- Inner wheel arch of a 1/24 scale crawler, between the left front tyre and the chassis.
- Datum: x rearward from mid-wheelbase, y outward from the centreline, z up.
- Rail: outer face at y 15.5. M1.6 screws pass through it at (x −52, z 37.3) and (−84.2, 40.3).
- Cabin floor: its edge runs from (x −45, y 15.5) to (−34, 31.2), top at z 37.8.
- Tyre: 41 mm in diameter and 17 wide, centred at x −62.5, y 38, z 23. It steers 30 degrees about y 26 and rises 5.3 mm, or about 9 mm when the axle tilts.
- Shock and its tower: x −66 to −54 (from −67 above z 57), y 15.5 to 23, up to z 61.
- The body's wing presses up to 1.6 mm into the inboard side, ahead of x −68.7, between z 50 and 57.6.
- Knocks and grit only; no steady load.
- 300 a year.

The arch must wrap a steered tyre and let a shock through its wall. It carries no load, and 300 a year won't repay a mould, so it is printed in PETG with the roof on the bed.

- The wall is 1.4 mm thick. It stands upright on the rail to z 43.6, then leans out to a roof at z 59.4. The tyre's top reaches 48.8 with both wheels at full bump, and about 53 with one up and the other down.
- The rear facet is turned 35 degrees. That nearly follows the tread at 30 degrees of lock and leaves 0.3 mm to the floor's edge.
- A slot from x −66.3 to about −53 passes the tower and shock. It ends at z 55.4, where the leaning wall is already outboard of the tower.
- A tab hangs down round the rear screw, which sits lower than the front one. Both holes are 1.9 mm.
- A scoop takes the body's wing; a pad behind it leaves about 0.9 mm of wall.

The model, in build123d:

```python
"""Front left fender. It is drawn as the right-hand one, at +y, then mirrored: in the result, outward is -y."""

from math import atan2, cos, pi, radians, sin, tan
from build123d import *

M16_CLEAR = 1.8
RAIL_IN = 13.5
END_RAIL_T = 2
RAIL_OUT = RAIL_IN + END_RAIL_T
TOWER_SCREW = {"front": (-63.1, 39.7), "rear": (60.9, 35.4)}
INNER_SCREW = {"front": (-52, 37.3), "rear": (49.5, 35.2)}  # fender, rail and cross tube or deck
OUTER_SCREW = {"front": (-84.2, 40.3), "rear": (81.4, 35.2)}  # fender, rail and bumper
FENDER_T, FENDER_OUT, FENDER_ROOF_Y = 1.4, 31.5, 25.4
FENDER_BOTTOM = {"front": 37.7, "rear": 34.2}
FENDER_KNEE = {"front": 43.6, "rear": 40.4}
FENDER_TOP = {"front": 59.4, "rear": 55}
FACET_X = {"front": (-45.4, -48.6), "rear": (42.6, 48.6)}  # where the facet meets the inner wall: at the knee, at the roof
FACET_ANGLE = {"front": 35, "rear": -18}
FLAP_X = (87.4, 78.2)
OUTWARD = {"front": -1, "rear": 1}
Z = Vector(0, 0, 1)
CUT = Mode.SUBTRACT


def across(x):
    """Sketch in y and z; extrudes toward +x."""
    return Plane.YZ.offset(x)


def side(y):
    """Sketch in x and z; extrudes toward -y."""
    return Plane.XZ.offset(-y)


def level(z):
    """Sketch in x and y; extrudes toward +z."""
    return Plane.XY.offset(z)


def outline(*corners):
    """A sketch through corners (u, v), or (u, v, radius) where one is rounded."""
    if sum(a[0] * b[1] - a[1] * b[0] for a, b in zip(corners, corners[1:] + corners[:1])) < 0:
        corners = corners[::-1]
    with BuildSketch() as sketch:
        Polygon(*[c[:2] for c in corners], align=None)
        for c in corners:
            if len(c) > 2:
                fillet(sketch.vertices().sort_by_distance((c[0], c[1], 0))[0], c[2])
    return sketch.sketch


def circles(d, *centres):
    with BuildSketch() as sketch:
        with Locations(*centres or [(0, 0)]):
            Circle(d / 2)
    return sketch.sketch


def holes(plane, centres, d, depth):
    extrude(plane * circles(d, *centres), amount=depth, mode=CUT)


def wheel_well(end, wall):
    """The body of a right-hand fender, or with wall the room under it: upright to the knee, then leaning to the roof."""
    knee, top, (x0, x1), a = FENDER_KNEE[end], FENDER_TOP[end], FACET_X[end], radians(FACET_ANGLE[end])
    lean = atan2(FENDER_ROOF_Y - RAIL_OUT, top - knee)
    corner, edge = Vector(x0, RAIL_OUT, knee), Vector(sin(a), cos(a), 0) * OUTWARD[end]
    facets = [Plane(corner, z_dir=edge.cross(up)) for up in (Z, Vector(x1, FENDER_ROOF_Y, top) - corner)]
    if end == "rear":
        facets.append(Plane((FLAP_X[0], 0, knee), z_dir=(knee - top, 0, FLAP_X[1] - FLAP_X[0])))
    section = outline((RAIL_OUT + wall, 30), (RAIL_OUT + wall, knee - wall * tan(lean / 2)), (FENDER_ROOF_Y + wall * tan(pi / 4 - lean / 2), top - wall), (40, top - wall), (40, 30))
    with BuildPart() as well:
        extrude(across(0) * section, amount=100 * OUTWARD[end])
        for facet in facets:
            split(bisect_by=facet.offset(wall), keep=Keep.TOP)
    return well.part


def make_fender(end):
    """The right-hand one."""
    bottom, knee, top, x = FENDER_BOTTOM[end], FENDER_KNEE[end], FENDER_TOP[end], TOWER_SCREW[end][0]
    screws = [INNER_SCREW[end], OUTER_SCREW[end]]
    if end == "front":
        view = [(-30, 36), (-47, 36), (-49.5, 35.1), (-54.5, 35.1), (-54.5, bottom), (-86.4, bottom, 2), (-86.4, 42.2, 2), (-82, 45.6), (-77.3, 53.9), (-74, top), (-30, top)]
        plan = [(-34.6, 10), (-34.6, FENDER_OUT), (-44, FENDER_OUT), (-74, 27.4), (-90, 27.4), (-90, 10)]
        slot = [(x - 3.2, 30), (x + 9.4, 30), (x + 9.4, 40), (x + 10, knee), (x + 10, top - 4, 2), (x - 3.2, top - 4, 1)]
    else:
        view = [(35, 35.6), (45, 35.6), (47.3, 33), (52, 33), (53, bottom), (78.5, bottom), (79.5, 33, 1), (83.5, 33, 2), (85, 37.4), (85, knee), (90, knee), (90, top), (35, top)]
        plan = [(37.7, 10), (37.7, FENDER_OUT), (87, FENDER_OUT), (87, 10)]
        slot = [(x - 9.4, 30), (x + 3.2, 30), (x + 3.2, top - 3.8, 2), (x - 9.4, top - 3.8, 1)]
    with BuildPart() as fender:
        add(wheel_well(end, 0))
        add(wheel_well(end, FENDER_T), mode=CUT)
        if end == "front":  # a scoop for the body's wing, backed by a pad
            lean = (FENDER_ROOF_Y - RAIL_OUT) / (top - knee)
            y0, y1 = RAIL_OUT + lean * (50 - knee), RAIL_OUT + lean * (57.6 - knee)
            extrude(across(-67.6) * outline((y0 - 0.4, 48), (y1 + 3.3, 58.2), (y1 + 1.4, 58.2)), amount=-20)
            with BuildPart(mode=CUT):
                extrude(across(-68.7) * outline((y0, 50), (y1 + 1.6, 57.6), (y0, 57.6)), amount=-20)
                extrude(side(30) * outline((-68.7, 50), (-68.7, 57.6, 1.4), (-88, 57.6), (-88, 50)), amount=12, mode=Mode.INTERSECT)
        extrude(side(40) * outline(*view), amount=30, mode=Mode.INTERSECT)
        extrude(level(30) * outline(*plan), amount=35, mode=Mode.INTERSECT)
        extrude(side(FENDER_ROOF_Y) * outline(*slot), amount=12, mode=CUT)
        holes(side(RAIL_OUT), screws, M16_CLEAR + 0.1, -FENDER_T)
    return fender.part


piece = make_fender("front")

with BuildPart() as other:
    add(mirror(piece, Plane.XZ, mode=Mode.PRIVATE))

result = other.part
```
